Wipes dry out unless the warmer's cover seals to its tub. The seal travels with the cover and is wiped, and now and then pulled out and washed.

Datum: the bottom of a groove in the cover's underside, facing down. The groove is 3 mm wide and runs 12 to 15 mm inside a closed plan of 235 x 165 mm, with 84 mm straight fronts, 51 mm straight ends and corners of 100 then 50 mm radius. Its outer wall is 1.6 mm high, its inner wall 6 mm. The tub's flat rim lies 3 mm below the datum when the cover is locked, and may drop to 3.3 mm through play in the locks. The flat is free from 13.3 mm to 10.2 mm inside the plan; slots begin beyond.

Two light thumb-operated locks hold the cover down, so the whole ring may push back with no more than 10 N. Temperature reaches 50 °C, with wipe lotion present. We need 60,000 a year.

A ring this long may push back with only 10 N, so it can't be a solid cord pressed flat. I use a thin lip that bends instead.

The lip leaves the back at 45° and leans outward, over the free flat of the rim and short of the slots. It is 0.85 mm wide measured level, about 0.6 mm thick. The ring stands 4 mm high when free, so the 3 mm gap squeezes it by 25%, and 3.3 mm still leaves 0.7 mm. I estimate 3 to 6 N for the whole ring, to be tested.

The back is 2.8 mm wide and 1.6 mm high. A ridge on each side brings it to 3.5 mm, so it grips in the 3 mm groove without glue and pulls out for washing.

Silicone of 30 Shore A stays soft at 50 °C and in lotion. It is compression moulded, with the parting line at the back, so flash stays off the lip.

CAD program (CadQuery, mm):

```python
"""Rim gasket."""

import math
import cadquery as cq

HALF_L, HALF_W = 117.5, 82.5
FLAT, R_SIDE, R_END = 42, 100, 50  # half of the straight front, and the two arcs of each corner
GASKET_IN = 15
GASKET_W = 3
GASKET_BACK = 1.6
GASKET_H = 4
GASKET_LIP = 0.85


def outline(inset):
    """The product's plan, drawn in by inset."""
    run = HALF_L - R_END - FLAT
    rise = math.sqrt((R_SIDE - R_END) ** 2 - run**2)
    scale = (R_SIDE - inset) / (R_SIDE - R_END)
    ax, ay = FLAT, HALF_W - inset
    bx, by = FLAT + run * scale, HALF_W - R_SIDE + rise * scale
    cx, cy = HALF_L - inset, HALF_W - R_SIDE + rise
    return (
        cq.Workplane("XY")
        .moveTo(0, ay)
        .lineTo(ax, ay)
        .tangentArcPoint((bx, by), relative=False)
        .tangentArcPoint((cx, cy), relative=False)
        .lineTo(cx, -cy)
        .tangentArcPoint((bx, -by), relative=False)
        .tangentArcPoint((ax, -ay), relative=False)
        .lineTo(-ax, -ay)
        .tangentArcPoint((-bx, -by), relative=False)
        .tangentArcPoint((-cx, -cy), relative=False)
        .lineTo(-cx, cy)
        .tangentArcPoint((-bx, by), relative=False)
        .tangentArcPoint((-ax, ay), relative=False)
        .close()
    )


# A back whose two ridges grip in the groove, and a thin lip that leans out at 45 degrees
reach = GASKET_H - GASKET_BACK
w = GASKET_W - 0.2
result = (
    cq.Workplane("YZ", origin=(0, HALF_W - GASKET_IN + 0.1, 0))
    .polyline([
        (0, 0), (-0.35, -GASKET_BACK / 2), (0, -GASKET_BACK),
        (reach, -GASKET_H), (reach + GASKET_LIP, -GASKET_H), (GASKET_LIP, -GASKET_BACK),
        (w, -GASKET_BACK), (w + 0.35, -GASKET_BACK / 2), (w, 0),
    ])
    .close()
    .sweep(outline(GASKET_IN))
)
```
